A drone's rear landing spring is bolted under its belly. This piece takes the push from the floor above that spring and spreads it up both sides of the fuselage. It stands across the fuselage at y 1185; x is measured from the middle, z from the ground.

- Below: a 4 mm floor, top at z 288, out to x ±78. A 12 mm frame is bonded under it, down to z 274.
- Above: a deck plate rests at z 302 and holds the nuts of two M5 bolts, which rise at x ±45.
- Sides: thin formed skin, inner face near x ±113, for bonding. Above z 360 it turns inward for an air scoop.
- Fore and aft: a tank ends at y 1118 and a firewall starts at y 1221.

The hardest landing, about 4 g, brings 392 N upward, half at each x ±60. Rain stays out, but petrol may spill from the tank. 100 a year.

392 N has to leave a narrow floor and enter a thin skin without a hard spot. A flat U does that: a base on the floor and an arm up each side. Laser-cut plywood suits it, as the outline can follow the fuselage exactly and glues well. Epoxy seals it against petrol.

It is 12 mm thick, matching the frame below, so a 5.5 mm bolt hole still leaves 3.25 mm on each side. The base fills the 14 mm between floor and deck. Glued to the floor, as the frame is from below, it makes a deeper beam there. The weakest section is at the floor's edge, where it stands alone, 15.3 mm deep: 196 N × 35 mm / (12 × 15.3² / 6 mm³) = 14.7 MPa.

The arms are about 16 mm wide and end at z 350, below the scoop. Each bonds over roughly 65 × 12 mm, so 196 N makes 0.25 MPa. Radii of 20 mm lead from base to arm, after one of 15 mm at the first bend, 45° at x ±78. That bend lies on the stretched upper edge, at the weakest section. Left sharp, it would have only 14 mm there, so 17.5 MPa, and a notch to raise that further. Its radius starts at x ±72, outside the deck plate.

The part in build123d (millimetres):

```python
"""Rear gear yoke B, drawn flat: x runs across the fuselage from its middle, y is the height above the ground,
and z runs forward from the middle of the plywood, which stands at y 1185 in the drone."""

import math
from bisect import bisect
from functools import cache
from build123d import *

WALL = 1.2
SEAM = 0.085  # half the bond line between two skins
BOND = 0.14  # bond line round ribs and formers
PLY_BLOCK = 12
POD_ROWS = [(0, 0, 369, 369, 2, 2), (13, 30, 335, 406, 2.1, 2.2), (40, 55, 310, 441, 2.2, 2.4), (88, 81, 290, 478, 2.3, 2.6),
            (155, 105, 277, 512, 2.4, 2.9), (231, 121, 272, 536, 2.5, 3.2), (320, 128, 271, 549, 2.5, 3.5), (410, 129, 271, 553, 2.5, 3.8),
            (545, 127, 271, 552, 2.6, 4.2), (680, 125, 271, 547, 2.8, 4.6), (760, 123, 271, 545, 3.6, 4.6), (810, 121, 271, 547, 6, 4.6),
            (862, 120, 271, 553, 10, 4.6), (1000, 119, 271, 553, 10, 4.6), (1240, 116, 271, 553, 10, 4.6)]
NOSE_Z, SILL_ANGLE = 369, 4.5  # height of the fuselage's widest line at the nose, and its rise aft in degrees
POD_DRAFT = 1.5
WING_Y = 801
BOW_Y = (700, 1170)
BOW_BOLTS = [(x, y) for x in (-45, 45) for y in (-15, 15)]
FLOOR_Z, FLOOR_T, FLOOR_HALF = 284, 4, 78
DECK_Z = 302
YOKE_ARM = 16
YOKE_TOPS = (392, 350)
tan, sin, cos = (lambda a, f=f: f(math.radians(a)) for f in (math.tan, math.sin, math.cos))
X, Y, Z = Vector(1, 0, 0), Vector(0, 1, 0), Vector(0, 0, 1)
CUT = Mode.SUBTRACT


def steps(a, b, count):
    return [a + (b - a) * k / count for k in range(count + 1)]


def fair(keys, rows, at):
    """The row at a key between the given ones, on curves that never overshoot."""
    k = min(max(bisect(keys, at) - 1, 0), len(keys) - 2)
    h = keys[k + 1] - keys[k]
    t, out = (at - keys[k]) / h, []
    for column in zip(*rows):
        rate = [(column[i + 1] - column[i]) / (keys[i + 1] - keys[i]) for i in (max(k - 1, 0), k, min(k + 1, len(keys) - 2))]
        p, q = (2 * a * b / (a + b) if a * b > 0 else 0 for a, b in zip(rate, rate[1:]))
        out.append((1 + 2 * t) * (1 - t) ** 2 * column[k] + t * (1 - t) ** 2 * h * p + t * t * (3 - 2 * t) * column[k + 1] + t * t * (t - 1) * h * q)
    return out


def curve(points):
    return Edge.make_spline([Vector(p) for p in points], parameters=list(range(len(points))))


def outline(*runs):
    """A closed wire: each run of points is a spline, and straight lines join the runs."""
    edges = []
    for run, following in zip(runs, runs[1:] + runs[:1]):
        if len(run) > 1:
            edges.append(curve(run))
        if (Vector(run[-1]) - Vector(following[0])).length > 1e-6:
            edges.append(Edge.make_line(run[-1], following[0]))
    return Wire(edges)


def offset_grid(grid, by, pull):
    """Sections moved along the surface's normal, outward if by is positive; their rims keep their height along pull."""
    out = []
    for i, row in enumerate(grid):
        before, after, line = grid[max(i - 1, 0)], grid[min(i + 1, len(grid) - 1)], []
        for j, p in enumerate(row):
            n = (row[min(j + 1, len(row) - 1)] - row[max(j - 1, 0)]).cross(after[j] - before[j])
            if j in (0, len(row) - 1):
                n -= pull * n.dot(pull)
            line.append(n.normalized())
        side = math.copysign(by, by * line[len(row) // 2].dot(pull))
        out.append([p + n * side for p, n in zip(row, line)])
    return out


def flatten(row, axis, at=None):
    at = sum(p.dot(axis) for p in row) / len(row) if at is None else at
    return [p + axis * (at - p.dot(axis)) for p in row]


def lofted(wires):
    """One solid through the sections."""
    return Solid.make_loft(wires)


def dome(grid, skirt=None):
    """All that lies under the sections, down to their rims or a skirt further."""
    return lofted([outline(row, [row[-1] + skirt], [row[0] + skirt]) if skirt else outline(row) for row in grid])


def inset(points, by):
    """A closed flat ring of (u, v) points, moved inward."""
    turn = math.copysign(1, sum(a[0] * b[1] - a[1] * b[0] for a, b in zip(points, points[1:] + points[:1])))
    ways = [(Vector(points[(k + 1) % len(points)]) - Vector(points[k - 1])).normalized() * turn * by for k in range(len(points))]
    return [(p[0] - w.Y, p[1] + w.X) for p, w in zip(points, ways)]


def rounded(corners):
    """A face through corners (u, v) or (u, v, radius)."""
    face = Face(Wire.make_polygon([c[:2] for c in corners]))
    for c in corners:
        if len(c) > 2:
            face = face.fillet_2d(c[2], [face.vertices().sort_by_distance(c[:2])[0]])
    return face if face.normal_at().Z > 0 else -face


def rod(d, at, way, length, mode=Mode.ADD):
    add(Plane(Vector(at), z_dir=way).location * Rot(0, 0, 37) * Solid.make_cylinder(d / 2, length), mode=mode)


def drill(holes):
    """Holes (mouth, direction, diameter, depth)."""
    for at, way, d, depth in holes:
        rod(d, at, way, depth, CUT)


def finished(builder, holes=(), cuts=()):
    """The piece, with its holes and trimmed outlines listed on it."""
    piece = builder.part
    piece.holes, piece.cuts = list(holes), list(cuts)
    return piece


def quarter(power, count):
    """Across and up, 0 to 1, of a quarter of a full oval, from its side to its top."""
    turns = [90 * (t + 0.06 * min(power - 2, 2) * math.sin(2 * math.pi * t) / 2) for t in steps(0, 1, count)]
    return [(cos(a) * (r := (abs(cos(a)) ** power + abs(sin(a)) ** power) ** (-1 / power)), sin(a) * r) for a in turns]


def sill_z(y):
    return NOSE_Z + min(y, WING_Y) * tan(SILL_ANGLE)


def pod_row(y):
    """The port half of the pod's outside at y, from crown to keel."""
    _, half, keel, crown, above, below = fair([math.sqrt(r[0]) for r in POD_ROWS], POD_ROWS, math.sqrt(y))
    mid, lean = sill_z(y), tan(POD_DRAFT)
    side = lambda high, power: [Vector(a * (half - lean * abs(high) * b), y, mid + b * (high - math.copysign(lean * half * a, high))) for a, b in quarter(power, 12)]
    return side(crown - mid, above)[::-1] + side(keel - mid, below)[1:]


def nosed(start, ease, end, count):
    """Stations that crowd toward a round nose."""
    return [start + 0.15 + (end - start - 0.15) * (t * t * (1 + ease) / (t + ease)) for t in steps(0, 1, count)]


def both_faces(outer, pull):
    inner = offset_grid(outer, -WALL, pull)
    inner[0], inner[-1] = flatten(inner[0], Y), flatten(inner[-1], Y, outer[-1][0].Y)
    return inner, outer


@cache
def pod_grids():
    return both_faces([[p + X * SEAM for p in pod_row(y)] for y in nosed(0, 0.35, POD_ROWS[-1][0], 40)], X)


def plate(face, thick, cuts=(), holes=()):
    with BuildPart() as part:
        extrude(face, thick / 2, both=True, dir=Z)
        for cut in cuts:
            extrude(cut, thick, both=True, mode=CUT)
        blank = part.faces().sort_by(Axis.Z)[-1]
        drill(holes)
    part.part.blank = blank
    return finished(part, holes)


def slot(u, width, v0, v1):
    return rounded([(u - width / 2, v0), (u + width / 2, v0), (u + width / 2, v1), (u - width / 2, v1)])


def ring_face(half, by):
    """A whole section from its port half (x, z), moved inward."""
    ring = inset(half + [(-x, z) for x, z in half[-2:0:-1]], by)
    return Face(outline(ring[:len(half)], ring[len(half) - 1:] + ring[:1]))


FLOOR_TOP = FLOOR_Z + FLOOR_T


def on_pod(y, z):
    """A point on the port side's outside, and the outward normal there."""
    def across(y, z):
        _, half, keel, crown, above, below = fair([math.sqrt(r[0]) for r in POD_ROWS], POD_ROWS, math.sqrt(y))
        high, power = (crown - sill_z(y), above) if z > sill_z(y) else (sill_z(y) - keel, below)
        up = abs(z - sill_z(y))
        return SEAM + (half - tan(POD_DRAFT) * up) * (1 - (up / (high - tan(POD_DRAFT) * half)) ** power) ** (1 / power)
    return Vector(across(y, z), y, z), Vector(2, across(y - 1, z) - across(y + 1, z), across(y, z - 1) - across(y, z + 1)).normalized()


@cache
def pod_room():
    return max(dome(pod_grids()[0]).faces(), key=lambda face: face.area)


def pod_section(y):
    """The inside of the port skin at y as (x, z), from crown to keel."""
    edge = max(pod_room().intersect(Plane.XZ.offset(-y)).edges(), key=lambda e: e.length)
    points = [(p.X, p.Z) for p in (edge @ t for t in steps(0, 1, 56))]
    points = points if points[0][1] > points[-1][1] else points[::-1]
    return [(0, points[0][1]), *points[1:-1], (0, points[-1][1])]


def frame_face(y, thick, top=None):
    front, back = (ring_face(pod_section(y + k * thick / 2), BOND) for k in (-1, 1))
    face = min(front, back, key=lambda f: f.area)
    return (face & slot(0, 400, 0, top)).faces()[0] if top else face


def gear_yoke(number, way):
    """Stands on the floor over a gear frame, with the bow's bolts through it, and runs up both sides of the pod."""
    y, top = BOW_Y[number] + way * BOW_BOLTS[1][1], YOKE_TOPS[number]
    x = round(on_pod(y, top)[0].X - WALL - YOKE_ARM)
    half = [(FLOOR_HALF, DECK_Z, 15), (x - 10, DECK_Z + 8, 20), (x, DECK_Z + 38, 20), (x, top + 5)]  # the first bend is on the stretched edge
    room = rounded([(-u, *rest) for u, *rest in half[::-1]] + half)
    face = frame_face(y, PLY_BLOCK, top) - slot(0, 2 * FLOOR_HALF + 0.4, 0, FLOOR_TOP) - slot(0, 400, 0, FLOOR_Z + 1)
    return plate(face.faces()[0], PLY_BLOCK, [room], [(Vector(u, DECK_Z, 0), -Y, 5.5, DECK_Z - FLOOR_TOP + 3) for u, v in BOW_BOLTS if v > 0])


@cache
def make_rear_gear_yoke_b():
    return gear_yoke(1, 1)


result = make_rear_gear_yoke_b()
```
